Before each season the owner of a model submarine blows into a small port in its stern to look for leaks; this part closes that port again. The port is a brass bush with a 13 mm outer face. An O-ring 6 × 1.5 lies in a counterbore 10 mm across and 1.15 mm deep in that face, and an M6 × 1 thread runs on from there to 12 mm below the face, with 10 mm of free room behind. It is turned by hand, often wet, and holds back fresh water at 3 m depth. We need 10 a year.

Water pressure on the 10 mm counterbore is only 0.03 MPa × 79 mm² = 2.4 N, so grip and seal decide the shape. I turn it from brass bar: it threads cleanly, doesn't rust and matches the bush.

The head is 14 mm across and 5 mm thick. It covers the whole 13 mm face and closes the counterbore, which squeezes the ring from 1.5 to 1.15 mm, or 23%, when metal meets metal. Its rim is a plain cylinder that the lathe can knurl for wet fingers, with both edges chamfered 0.5 mm.

Under the head the stud is relieved to 4.6 mm for 2 mm. The thread therefore ends below the O-ring and can't cut it, and the head seats flat. The M6 stud is 14 mm long and fills the bush's thread, with a 0.7 mm chamfer to start it.

CAD program (FreeCAD, mm):

```python
"""Test plug."""

import FreeCAD as App
import Part
from FreeCAD import Vector

LEAD = 0.5  # lead-in chamfer
STUD_THREAD = 6
STUD_LENGTH = 14
STUD_RELIEF_D = 4.6
STUD_RELIEF = 2
PLUG_HEAD_D, PLUG_HEAD = 14, 5


def half(*corners):
    """Half section of a round piece through (diameter, z) corners; (d, z, c) is chamfered."""
    points = [Vector(d / 2, 0, z) for d, z, *_ in corners]
    outline = []
    for i, (d, z, *edge) in enumerate(corners):
        point = points[i]
        if edge:
            for neighbour in (points[i - 1], points[(i + 1) % len(points)]):
                outline.append(point + (neighbour - point).normalize() * edge[0])
        else:
            outline.append(point)
    return Part.Face(Part.makePolygon(outline + [outline[0]]))


def stud():
    """A thread below z = 0, from the axis at its tip to the relief groove under the head."""
    return [(0, -STUD_LENGTH), (STUD_THREAD, -STUD_LENGTH, 0.7), (STUD_THREAD, -STUD_RELIEF), (STUD_RELIEF_D, -STUD_RELIEF), (STUD_RELIEF_D, 0)]


section = half(*stud(), (PLUG_HEAD_D, 0, LEAD), (PLUG_HEAD_D, PLUG_HEAD, LEAD), (0, PLUG_HEAD))
plug = section.revolve(Vector(0, 0, 0), Vector(0, 0, 1), 360)

result = plug
Part.show(result)
```
